- Main floor of an indoor wheeled robot; locates everything else. Datum: robot axis, front at −y, mm.
- Below, on each diagonal, a wheel module: M6 at 138.1 and 170.1 out, ±44 sideways; Ø6 dowels at 154.1, ±44. Each brings 1.1 kN in plane and 184 N upward.
- Posts: M6 at (±99,±99).
- Mast foot: M6 on 70×40 about (0,−111); screw end Ø8 with a nut 13 across flats, and above it a bearing Ø22 that presses on the plate with up to 450 N, at (−13,−107), cable bore Ø14 at (17.5,−107), cables 36×10 at (6,−134).
- Belt motor: boss Ø30, M4 on 32.5 square about (−13,−32.6), sliding to tension.
- Grommets Ø34 at (±79.2,±79.2).
- Boards, M3: 100×90 about (0,58); R34 at 30°, 150°, 270° about (56,−31).
- Units, M4: (105,−12), (105,42), (−105,±46), (−58,−46), (−58,−10), (±51,152), (±38,−172), (±24,148), (±34,112), (±138,±20).
- Body cover: M3 on R183, 15° either side of each axis; room inside Ø395.
- 20 a year.

Nearly every neighbour arrives as a hole pattern, and the largest module forces lie in the plane. A flat plate does the job, with no weld to pull the patterns out of place.

It is 6061-T6, 8 mm thick and 380 mm across, laser-cut and then drilled and tapped in a jig. The thickness is set by the threads: M4 gets at least one and a half diameters of engagement and M3 two, so units screw on without nuts. The 1.1 kN from a module is small for this section.

Module, post and mast screws pass through 6.6 mm holes. Only the module dowels have reamed holes, 6.05 mm, because they set the wheel positions. The motor's four holes are 5.5 mm for M4 screws, and its boss has a 32 mm opening, so it can slide to tension the belt. The hole under the mast screw is 18 mm: it clears the nut, 15 mm across its corners, and leaves a rim 2 mm wide under the bearing, where 450 N is only about 4 MPa. An 80 × 76 mm opening lies under the larger board.

The part in CadQuery (millimetres):

```python
"""Frame plate."""

from math import cos, radians, sin, sqrt
import cadquery as cq

HALF_TRACK = 203
COLUMN_S = HALF_TRACK * sqrt(2)  # from the centre along a diagonal
CORNERS = {"front left": 225, "front right": 315, "rear right": 45, "rear left": 135}
MAST_Y = -111
SPOKES = (30, 150, 270)
BOARD_BOLT_R = 34
ARM_L = 111
PLATE_T = 8
PLATE_R = 190
WIRE_WAY_S = 112
WIRE_WAY_D = 34
SHOULDER_W = 100
SHOULDER_T = 44
SHOULDER_RIB = 12
POST_XY = 99
SKIRT_SCREW_R = 183
SKIRT_SCREW_ANGLE = 15
FAN_X = 156
FAN_FOOT = 28
POWER_BOARD = (110, 100)
POWER_BOARD_AT = (0, 58)
MAST_BOARD_AT = (56, -31)
INNER_Y = 4
FOOT_BOLTS = (70, 40)
SCREW_XY = (-13, INNER_Y)
COIL_XY = (17.5, INNER_Y)
COIL_ROD_D = 16
BELT_CENTRES = 74.4
MOTOR_XY = (SCREW_XY[0], MAST_Y + INNER_Y + BELT_CENTRES)
CLEAR = {3: 3.4, 4: 4.5, 5: 5.5, 6: 6.6, 8: 9}


def polar(radius, *angles):
    return [(radius * cos(radians(a)), radius * sin(radians(a))) for a in angles]


def circle_of(count, radius, start=0):
    return polar(radius, *(start + 360 * k / count for k in range(count)))


def corners_of(width, depth, centre=(0, 0)):
    return [(centre[0] + i * width / 2, centre[1] + j * depth / 2) for i, j in ((-1, -1), (1, -1), (1, 1), (-1, 1))]


def turned(points, *angles):
    return [(x * cos(radians(a)) - y * sin(radians(a)), x * sin(radians(a)) + y * cos(radians(a)))
            for a in angles for x, y in points]


def across(width):
    return -width / 2, width / 2


FACES = (0, 90, 180, 270)  # front, right, rear, left
BOARD_BOLTS = polar(BOARD_BOLT_R, *SPOKES)
SHOULDER_S = COLUMN_S - ARM_L
RIB_XS, RIB_ENDS = across(SHOULDER_W - SHOULDER_RIB), (SHOULDER_RIB / 2, SHOULDER_T - SHOULDER_RIB / 2)
SHOULDER_BOLTS = [(SHOULDER_S - z, x) for x in RIB_XS for z in RIB_ENDS]
SHOULDER_DOWELS = [(SHOULDER_S - SHOULDER_T / 2, x) for x in RIB_XS]
POSTS = corners_of(2 * POST_XY, 2 * POST_XY)
SKIRT_BOLTS = polar(SKIRT_SCREW_R, -90 - SKIRT_SCREW_ANGLE, -90 + SKIRT_SCREW_ANGLE)
FAN_FOOT_BOLTS = [(x, 10 - FAN_FOOT) for x in across(40)]
MOTOR_BOLTS = corners_of(32.5, 32.5)
POWER_BOLTS = corners_of(POWER_BOARD[0] - 10, POWER_BOARD[1] - 10)
LOW_UNITS = {"Contactor": ((42, 40, 50), (105, 15), 90), "Brake resistor": ((80, 30, 18), (-105, 0), -90),
             "Inertial unit": ((24, 28, 14), (-58, -28), 90), "Safety controller": ((90, 36, 40), (0, 152), 180),
             "Speaker": ((64, 26, 66), (0, -172), 0)}
HUNG_UNITS = {"Charge relay": ((36, 28, 36), (0, 148), 0), "Charge fuse": ((56, 18, 24), (0, 112), 0)}  # under the frame plate


def unit_bolts(units):
    return [(x + dx, y + dy) for (length, _, _), (x, y), turn in units.values() for dx, dy in polar(length / 2 + 6, turn, turn + 180)]


def on_mast(points):
    return [(x, y + MAST_Y) for x, y in points]


def shifted(points, by):
    return [(x + by[0], y + by[1]) for x, y in points]


PLATE_SHOULDER_BOLTS = turned(SHOULDER_BOLTS, *CORNERS.values())
PLATE_SHOULDER_DOWELS = turned(SHOULDER_DOWELS, *CORNERS.values())
PLATE_SPACERS = shifted(POWER_BOLTS, POWER_BOARD_AT) + shifted(BOARD_BOLTS, MAST_BOARD_AT)
PLATE_FAN_BOLTS = turned(shifted(FAN_FOOT_BOLTS, (0, FAN_X)), -90, 90)
PLATE_SKIRT_BOLTS = turned(SKIRT_BOLTS, *FACES)
WIRE_WAYS = circle_of(4, WIRE_WAY_S, 45)

plate = (
    cq.Workplane("XY")
    .circle(PLATE_R)
    .pushPoints(WIRE_WAYS).circle(WIRE_WAY_D / 2)
    .pushPoints(on_mast([SCREW_XY])).circle(18 / 2)
    .pushPoints(on_mast([COIL_XY])).circle(COIL_ROD_D / 2)
    .pushPoints(on_mast([(6, -23)])).slot2D(36, 10)
    .pushPoints([MOTOR_XY]).circle(16)  # the motor has play on its screws, to tension the belt
    .extrude(PLATE_T)
)

power_opening = (
    cq.Workplane("XY", origin=(*POWER_BOARD_AT, 0))
    .box(POWER_BOARD[0] - 30, POWER_BOARD[1] - 24, PLATE_T, centered=(True, True, False))
    .edges("|Z").fillet(12)
)
plate = plate.cut(power_opening)

plate = (
    plate.faces(">Z").workplane(origin=(0, 0, PLATE_T))
    .pushPoints(PLATE_SPACERS + PLATE_SKIRT_BOLTS).hole(3)
    .pushPoints(unit_bolts(LOW_UNITS) + unit_bolts(HUNG_UNITS) + PLATE_FAN_BOLTS).hole(4)
    .pushPoints(PLATE_SHOULDER_DOWELS).cskHole(6.05, 6.05 + 0.6, 90)
    .pushPoints(PLATE_SHOULDER_BOLTS + POSTS + on_mast(corners_of(*FOOT_BOLTS))).hole(CLEAR[6])
    .pushPoints(shifted(MOTOR_BOLTS, MOTOR_XY)).hole(5.5)
)

result = plate
```
